20,000 seals a year, please, for a basin plug that closes under only 0.8 N of its own weight. A basin of still water must stay full.

Zero is the underside of the plug's cap. Directly below it is a groove with a 25 mm root, 3.2 mm high, between the 37 mm cap and a 28 mm lip. The seal is pulled over the lip by hand and must stay in the groove.

With the plug shut, the metal seat round it is a 45 degree cone: 32 mm across at -3.2, opening upward to 43 mm at +2.3. The seal must close on this cone, and the water above should help it. Water is at up to 70 °C, with soap and drain cleaner.

With 0.8 N to close it, a solid ring would hardly deform. I give the seal a thin skirt that bends instead: 0.8 mm thick, 35.4 mm across, standing 3.7 mm out from the hub. Its lower edge lies at -2.0, where the cone is 34.4 mm across. Stretched into the groove, the skirt grows to about 36.0 mm across, so it must bend up by 0.8 mm before the plug is home. In rubber of 50 Shore A, with a modulus of about 2.5 MPa, that takes about 0.7 N of the 0.8 N. Water standing above then presses it onto the cone.

The hub fills the groove, 3.2 mm high, and is moulded 28 mm across. Its hole is 24.2 mm on a 25 mm root, so it is stretched 3% and holds itself in place. The stretch brings it to about 28.7 mm across, 0.35 mm beyond the lip all round and still clear of the cone.

EPDM stands hot water and soap. It must be 50 Shore A: at 70 Shore A the skirt would take about 1.5 N to bend home. The ring is compression moulded, since a skirt on a thicker hub can't be cut from sheet. The mould parts at half the skirt's thickness, which keeps flash off both the edges that can meet the cone. The skirt sits at mid height, so the seal works either way up.

The model, in CadQuery:

```python
"""Stopper seal. Stretched into the stopper's groove. The stopper's weight bends its thin skirt on the flange's cone, and the water above presses it down.
Z = 0 is the seal's mid height, 1.6 mm below the underside of the plug's cap."""

import cadquery as cq

STOPPER_GROOVE = 3.2
LIP_D = 28
SKIRT_D, SKIRT_T, SKIRT_HOLE = 35.4, 0.8, 24.2

lip = (
    cq.Workplane("XY")
    .workplane(offset=-STOPPER_GROOVE / 2)
    .circle(LIP_D / 2)
    .circle(SKIRT_HOLE / 2)
    .extrude(STOPPER_GROOVE)
)
skirt = (
    cq.Workplane("XY")
    .workplane(offset=-SKIRT_T / 2)
    .circle(SKIRT_D / 2)
    .circle(SKIRT_HOLE / 2)
    .extrude(SKIRT_T)
)

result = lip.union(skirt)
```
